- Long side wall of the hood by which a seabed grab hangs.
- Datum: middle of the wall's lower edge.
- It closes a bent roof. Inside, the roof is 1,123 wide at the datum, slopes inward at 56° and is flat at 280 up; its bends have a 25 mm inner radius.
- Five fitted bolts with 17 mm shanks, pitch 241 and 36 up, join it to the bay below. They pass 44 kN in all.
- Two cross tubes, 101.6 outside with a 6.35 wall, run between the hood's two walls at ±327, 225 up. They must stay open to the outside. Round each opening a collar, 130 outside, 10 thick and with the tube's bore, is welded to the wall's outer face.
- Immersed in seawater, and handled on deck.
- Two per grab, four a year.

The roof gives the outline: a trapezium 1,123 wide below and 280 high, with its upper corners rounded to 25 so that it lies in the bends and can be welded all along. It is laser cut from S355 and painted with the hood.

Thickness comes from the bolts. Each takes 44 / 5 = 8.8 kN, and on 17 × 10 mm that is 52 MPa in bearing. So 10 mm is enough, and there are still 27.5 mm of steel under each hole. The holes are reamed together with the bay's after welding, so that all five shanks bear.

For the tubes the openings are 88.9, equal to their bore, not their outside. The tubes then butt against the wall's inner face and need only a square saw cut. Outer edges are broken 0.5 mm; the tube openings stay sharp, as tube and collar lie flush against their rims and no hand meets them.

The model, in build123d:

```python
"""Hood wall."""

from math import cos, radians, sin, tan
from build123d import *

EDGE_BREAK = 0.5  # comes off the cut edges that a hand meets, where a piece is too large to tumble
BAY_W = 1140
EAVE_Z = 1483
PANEL_T = 10
BAND_BOLT_X = [241 * k for k in range(-2, 3)]
BAND_BOLT_H = 36
FIT_D = 17
HOOD_T, HOOD_R, HOOD_SLOPE, DECK_Z = 10, 25, 56, 1773
HOOD_H = 285
DECK_X = BAY_W / 2 - HOOD_H / tan(radians(HOOD_SLOPE))
SHOULDER_X = 327
SHOULDER_Z = 1708
SHOULDER_D = 101.6
SHOULDER_WALL = 6.35


def polar(centre, radius, angle):
    return centre[0] + radius * cos(radians(angle)), centre[1] + radius * sin(radians(angle))


def mirrored(half):
    """A whole outline from its right half."""
    return [*half, *[(-x, y) for x, y in reversed(half)]]


def rims(part, radius):
    return part.edges().filter_by(GeomType.CIRCLE).filter_by(lambda edge: abs(edge.radius - radius) < 0.001)


def face_edges(plate, *holes):
    """The edges of a flat piece's two faces, but for the rims of the holes of these diameters."""
    edges = ShapeList(edge for face in plate.faces().filter_by(Plane.XY) for edge in face.edges())
    return edges.filter_by(lambda edge: not any(edge in rims(plate, d / 2) for d in holes))


def hood_corners(inward):
    """The eave and the shoulder of the roof's section, so far under its outside; heights count from the deck's underside."""
    eave = polar((BAY_W / 2, HOOD_T - HOOD_H), inward, 270 - HOOD_SLOPE)
    return [eave, (DECK_X - inward * tan(radians(HOOD_SLOPE / 2)), HOOD_T - inward)]


HOOD_FITS = [(x, BAND_BOLT_H) for x in BAND_BOLT_X]

top = DECK_Z - HOOD_T - EAVE_Z
shoulder = hood_corners(HOOD_T)[1][0]
with BuildPart() as wall:
    with BuildSketch() as outline:
        Polygon(*mirrored([(shoulder + top / tan(radians(HOOD_SLOPE)), 0), (shoulder, top)]), align=None)
        fillet(outline.vertices().group_by(Axis.Y)[-1], HOOD_R)
        with Locations((0, SHOULDER_Z - EAVE_Z)), GridLocations(2 * SHOULDER_X, 0, 2, 1):
            Circle(SHOULDER_D / 2 - SHOULDER_WALL, mode=Mode.SUBTRACT)
    extrude(amount=PANEL_T)
    chamfer(face_edges(wall, SHOULDER_D - 2 * SHOULDER_WALL), EDGE_BREAK)
    with Locations(*HOOD_FITS):
        Hole(FIT_D / 2)

result = wall.part
```
